The crank that spreads a patient hoist's legs is a 5 mm steel plate rocking 37 degrees on a fixed axle. It needs a hub.

Measure from the plate's front face, rearward. The axle's journal is 15.9 across and 26.5 long, between a shoulder 1.5 ahead of that face and a clip. Two flanged plain bushes run on it, 16 inside and 18 outside. Each has a flange 1 thick and 24 across, and 11 mm of body to be pressed in. The tie rods' ball joints pull in a plane 21 behind the face, one of them with up to 1.2 kN. Behind the face, nothing else comes within 20 mm of the axis. Ahead of it the pedal turns on the same axle; its bush's flange, 30 across, starts 1 mm from the face and can shift 0.5 mm forward. Leave about 0.5 mm of end play. Annual quantity 3,000; wet-cleaned floors.

The journal's 26.5 mm, less two 1 mm flanges and 0.5 of play, leaves a hub 24 long. That takes both bush bodies with 2 mm between them.

I set the hub flush with the plate's front face, so it stands out 19 mm to the rear. The plane of the ball joints then falls within the rear bush, and the pull doesn't tip the crank on its axle. The pressure is low: 1.2 kN on 16 × 11 mm is about 7 MPa.

It is precision tube in S355, 22 outside and 18 inside when finished, sawn and faced. The 2 mm wall holds the bushes and gives their flanges a face to bear on. It is welded into a hole in the plate, from the rear only: in front, the bush's 24 mm flange reaches over the joint, and a bead there would hold it off its seat. Welding pulls a thin ring out of round, so the seat is reamed afterwards. Both ends have 0.5 mm chamfers, which lead the bushes in.

CAD program (OpenSCAD, mm):

```openscad
// Crank hub.

$fn = 96;

EDGE = 0.5;
BUSH_D = 18;
BOSS_D = 22;
HUB_L = 24;

rotate_extrude()
    polygon([
        [BUSH_D / 2 + EDGE, 0],
        [BOSS_D / 2 - EDGE, 0],
        [BOSS_D / 2, EDGE],
        [BOSS_D / 2, HUB_L - EDGE],
        [BOSS_D / 2 - EDGE, HUB_L],
        [BUSH_D / 2 + EDGE, HUB_L],
        [BUSH_D / 2, HUB_L - EDGE],
        [BUSH_D / 2, EDGE]
    ]);
```
